The drive box of a motion simulator needs a body that forms its floor and two long sides. It stands on two steel bearers that offer M6 threads at x = ±205 mm, y = −325 and y = 250, with z = 0 at their tops. Inside go six servo drives, each 60 × 170 mm and 192 mm high with sockets, side by side at 72 mm pitch, plus power supply, filter, two mounting rails and a circuit board, about 17 kg in all and fixed with M5 and M3 screws. Three flat 120 W braking resistors, 64 × 160 × 15 mm with holes 52 × 144 mm apart, need a metal wall to shed heat. Separate panels close both ends, one with two 120 mm fans whose air must get out again, and a removable lid closes the top. Indoors, six a year.

Floor and sides in one piece save two long seams, so I fold them from a single laser-cut blank of 2.28 mm steel with four bends. The tray is 480 mm wide, 645 mm long and 257 mm high. Inside the walls the row of drives keeps about 28 mm to each wall, less 15 mm where a resistor sits, and 62 mm above their sockets is left for cables to bend.

The top edges turn inward as 22 mm lips, which stiffen the sides and carry six clinch nuts for the lid. Twenty more clinch nuts in the floor hold the units and rails, because nobody can reach a loose nut under the box once it stands on its bearers. Four pressed standoffs carry the board.

The resistors bolt flat to the left wall through twelve holes, so the wall is their heat sink. The right wall has nineteen slots of 7 × 90 mm, about 118 cm² for the fans' air.

The model, in build123d:

```python
"""Box tray. x and y are the brief's, but z = 0 is the room's floor: the bearers' tops, and so the tray's underside, lie at z = 91.2."""

import math
from build123d import *

CLINCH = {4: (5.4, 7.9), 5: (6.4, 8.7)}
CLEAR = {3: 3.4, 4: 4.5, 5: 5.5, 6: 6.6, 8: 9, 10: 11, 16: 17.5}  # ISO 273 medium


def pairs(*points):
    """Each point and its mirror image across x = 0."""
    return [(s * p[0], *p[1:]) for p in points for s in (-1, 1)]


def box_corners(u0, u1, v0, v1, r=0):
    return [(u0, v0, r), (u1, v0, r), (u1, v1, r), (u0, v1, r)]


BASE_TUBE = (50.8, 76.2, 3.2, 6)  # width, height, wall, corner radius
BASE_UNDER = 15
BEARER_Y = (-325, 250)
BASE_TOP = BASE_UNDER + BASE_TUBE[1]
BOX_X, BOX_Y, BOX_TOP, BOX_T, BOX_LIP = 240, (-355, 295), 350, 2.28, 22
BOX_FLOOR = BASE_TOP + BOX_T
BOX_SCREWS = pairs(*[(205, y) for y in BEARER_Y])
LID_SCREWS = pairs(*[(BOX_X - 13, y) for y in (-320, -30, 260)])
DRIVE_SIZE, DRIVES_AT, TAB = (60, 170, 180), [(72 * k - 180, 128) for k in range(6)], 8
SUPPLY_SIZE, SUPPLY_AT = (115, 200, 32), (-160, -185)
FILTER_SIZE, FILTER_AT = (70, 150, 70), (175, -185)
RESISTOR_HOLES = pairs((26, -72), (26, 72))
RESISTORS_AT = [(y, 208) for y in (-94, -10, 74)]
RAIL_Y, RAIL_L, SIDE_RAIL_AT, SIDE_RAIL_L, RAIL_END = -16, 430, (85, -200), 200, 10
BOARD_SIZE = (110, 170, 1.6)
BOARD_AT = (-25, -205)
STANDOFF_D = 4.2
BOARD_HOLES = pairs(*[(BOARD_SIZE[0] / 2 - 5, s * (BOARD_SIZE[1] / 2 - 5)) for s in (-1, 1)])
VENTS, VENT_L = [(22 * k - 320, 270) for k in range(19)], 90  # in the right wall
HIGH = (Align.CENTER, Align.CENTER, Align.MAX)


def outline(corners, plane=Plane.XY):
    """A face through corners (u, v) or (u, v, radius)."""
    face = Face(Wire.make_polygon([c[:2] for c in corners]))
    for u, v, r in (c for c in corners if len(c) > 2 and c[2]):
        face = face.fillet_2d(r, [min(face.vertices(), key=lambda p: math.hypot(p.X - u, p.Y - v))])
    return plane.location * (face if face.normal_at().Z > 0 else -face)


def bent(line, thickness, radius, plane):
    """The section of a sheet that is bent along line; the metal lies on its left."""
    points = [Vector(*p) for p in line]
    ways = [(b - a).normalized() for a, b in zip(points, points[1:])]
    near, far = [], []
    for p, u, v in zip(points, [ways[0], *ways], [*ways, ways[-1]]):
        q, turn = p + Vector(-u.Y - v.Y, u.X + v.X) * thickness / (1 + u.dot(v)), u.cross(v).Z
        bend = abs(turn) > 1e-6 and radius > 0
        near.append((p.X, p.Y, bend * (radius + thickness * (turn > 0))))
        far.append((q.X, q.Y, bend * (radius + thickness * (turn < 0))))
    return outline(near + far[::-1], plane)


def rounds(points, d, depth, plane=Plane.XY, mode=Mode.SUBTRACT):
    """Round holes (or bosses) at points of a plane, going depth into it."""
    with Locations(*[plane.location * Pos(*p) for p in points]):
        Cylinder(d / 2, depth, align=HIGH, mode=mode)


def top(z):
    return Plane.XY.offset(z)


TRAY_LINE = [(BOX_LIP - BOX_X, BOX_TOP - BOX_T), (-BOX_X, BOX_TOP - BOX_T), (-BOX_X, BASE_TOP), (BOX_X, BASE_TOP), (BOX_X, BOX_TOP - BOX_T), (BOX_X - BOX_LIP, BOX_TOP - BOX_T)]
FLOOR_UNITS = [*[(DRIVE_SIZE, at) for at in DRIVES_AT], (SUPPLY_SIZE, SUPPLY_AT), (FILTER_SIZE, FILTER_AT)]
UNIT_SCREWS = [(x, y + s * (size[1] / 2 + TAB)) for size, (x, y) in FLOOR_UNITS for s in (-1, 1)]
RAIL_SCREWS = pairs((RAIL_L / 2 - RAIL_END, RAIL_Y)) + [(SIDE_RAIL_AT[0], SIDE_RAIL_AT[1] + s * (SIDE_RAIL_L / 2 - RAIL_END)) for s in (-1, 1)]
RESISTOR_SCREWS = [(y + u, z + v) for y, z in RESISTORS_AT for u, v in RESISTOR_HOLES]
VENT_SLOTS = [box_corners(y - 3.5, y + 3.5, z - VENT_L / 2, z + VENT_L / 2, 3) for y, z in VENTS]
LEFT_WALL = Plane.YZ.offset(BOX_T - BOX_X)  # its inner face
BOARD_POSTS = [(BOARD_AT[0] + x, BOARD_AT[1] + y) for x, y in BOARD_HOLES]


def across(y):
    """The plane across the tray at y, seen from behind."""
    return Plane.XZ.offset(-y)


with BuildPart() as tray:
    extrude(bent(TRAY_LINE, BOX_T, BOX_T, across(BOX_Y[1] - BOX_T)), amount=BOX_Y[1] - BOX_Y[0] - 2 * BOX_T)
    for points, d in ((BOX_SCREWS, CLEAR[6]), (UNIT_SCREWS + RAIL_SCREWS, CLINCH[5][0]), (BOARD_POSTS, STANDOFF_D)):
        rounds(points, d, BOX_T, top(BOX_FLOOR))
    rounds(LID_SCREWS, CLINCH[5][0], BOX_T, top(BOX_TOP - BOX_T))
    rounds(RESISTOR_SCREWS, CLEAR[5], BOX_T, LEFT_WALL)
    for corners in VENT_SLOTS:
        extrude(outline(corners, Plane.YZ.offset(BOX_X - BOX_T)), amount=BOX_T, mode=Mode.SUBTRACT)

result = tray.part
```
